- Covers the opening in a control cabinet's lower front door, and carries a window onto the laser source.
- Datum: the opening's centre, seen from the front. The opening is 485 x 400 mm.
- Four M4 threads in the door, 265.5 mm to each side and 170 mm up and down.
- It seats on a foam gasket, 3 mm thick and pressed to 2 mm.
- Window: 345 x 190 mm clear, centred 20 mm left and 80 mm down. The 5 mm pane sits inside and has four holes, 365 mm apart across and 140 mm in height.
- A lock handle begins 301 mm to the left; a shelf lies 245 mm up.
- Metal dust must stay out.
- 150 a year.

Dust decides the form: a closed pan with every joint in the sheet either bent or welded. It is 2 mm DC01, laser-cut and folded on the brake, which needs no press tool at 150 a year.

The pan is 505 x 420 mm and 80 mm deep, so it overlaps the opening by 10 mm all round. Lips of 22 mm at the left and right take the four M4 screws. With them it is 549 mm wide and clears the lock handle by 26 mm. Top and bottom have no lips; their edges press straight onto the gasket. The relief slits at the corners are welded shut. Relief over the whole depth would leave them 3.5 mm open, too wide for a sound weld in 2 mm sheet, and the brake needs it only at the bends. Above the bends the top and bottom walls therefore run on to the pan's full width, and the side walls with their lips end 0.4 mm short of them, which is left to weld. Only the 4.5 mm next to the face are open wider; there the weld fills the corner and is dressed flush.

The pane is held from inside on four M4 studs pressed into the front, so no screw heads show and the window can be changed. Its opening has 8 mm corners. If the pane lay dry on the sheet, held at four points up to 365 mm apart, fine metal dust could creep in. It is therefore bedded on a 3 mm bead of neutral-cure sealant all round the opening, inside the studs. Their nuts press the bead flat, and what comes out is wiped off. To change the window, the bead is cut and laid anew.

CAD program (CadQuery, mm):

```python
"""Bay door. It lies face down on z = 0, so that x runs to the left as seen from the front, and y up. It has a lip at each side. The slits at its corners are welded shut"""

import cadquery as cq

CLEAR = {4: 4.5, 5: 5.5, 6: 6.6, 8: 9, 10: 11, 12: 13.5, 20: 22}
EDGE_BREAK = 0.3  # on the cut edges of covers, trays and plates that are too large to tumble
SKIN = 2  # covers
BAY_DOOR, BAY_LIP = (505, 420, 80), 22
BAY_DOOR_SCREWS = (BAY_DOOR[0] + 26, 340)
WINDOW = (345, 190)
WINDOW_AT = (-20, -80)
WINDOW_SCREWS = (WINDOW[0] + 20, 140)

w, h, depth = BAY_DOOR
relief, slit, lip = 2 * SKIN + 0.5, 0.4, w / 2 + BAY_LIP

# each bend has an inside radius of one thickness
hat = (
    cq.Workplane("XZ")
    .moveTo(0, 0)
    .lineTo(w / 2 - 2 * SKIN, 0)
    .tangentArcPoint((2 * SKIN, 2 * SKIN))
    .lineTo(w / 2, depth - 2 * SKIN)
    .tangentArcPoint((SKIN, SKIN))
    .lineTo(lip, depth - SKIN)
    .lineTo(lip, depth)
    .lineTo(w / 2 + SKIN, depth)
    .tangentArcPoint((-2 * SKIN, -2 * SKIN))
    .lineTo(w / 2 - SKIN, 2 * SKIN)
    .tangentArcPoint((-SKIN, -SKIN))
    .lineTo(0, SKIN)
    .mirrorY()
    .extrude(h / 2 - SKIN - slit, both=True)
)
# relief, only at the bends
reliefs = cq.Workplane("XY").pushPoints([(0, -h / 2), (0, h / 2)]).box(2 * w, 2 * relief, 2 * relief)

channel = (
    cq.Workplane("YZ")
    .moveTo(0, 0)
    .lineTo(h / 2 - 2 * SKIN, 0)
    .tangentArcPoint((2 * SKIN, 2 * SKIN))
    .lineTo(h / 2, depth)
    .lineTo(h / 2 - SKIN, depth)
    .lineTo(h / 2 - SKIN, 2 * SKIN)
    .tangentArcPoint((-SKIN, -SKIN))
    .lineTo(0, SKIN)
    .mirrorY()
    .extrude(w / 2 - relief, both=True)
)
# above the bends, top and bottom walls run on past the ends of the side walls
walls = (
    cq.Workplane("XY", origin=(0, 0, relief))
    .pushPoints([(0, -(h - SKIN) / 2), (0, (h - SKIN) / 2)])
    .rect(w, SKIN)
    .extrude(depth - relief)
)

# the pane is bedded on sealant round it
window = (
    cq.Workplane("XY", origin=(-WINDOW_AT[0], WINDOW_AT[1], 0))
    .rect(*WINDOW)
    .extrude(SKIN)
    .edges("|Z")
    .fillet(8)
)

door = hat.cut(reliefs).union(channel).union(walls).cut(window)


def is_cut_edge(edge):
    """Both sides of a sheet's outline and openings, without the edges across its thickness and the lines where bends begin."""
    length = edge.Length()
    across = abs(length - SKIN) < 0.01
    bend_line = 400 < length < 500 and abs(edge.Center().x) < lip - 1
    return not across and not bend_line


door = door.edges().filter(is_cut_edge).chamfer(EDGE_BREAK)

# holes that a screw, nut or fitting covers stay square
stud_holes = (
    cq.Workplane("XY", origin=(-WINDOW_AT[0], WINDOW_AT[1], 0))
    .rect(*WINDOW_SCREWS, forConstruction=True)
    .vertices()
    .circle(4 / 2)
    .extrude(SKIN)
)
screw_holes = (
    cq.Workplane("XY", origin=(0, 0, depth - SKIN))
    .rect(*BAY_DOOR_SCREWS, forConstruction=True)
    .vertices()
    .circle(CLEAR[4] / 2)
    .extrude(SKIN)
)

result = door.cut(stud_holes).cut(screw_holes)
```
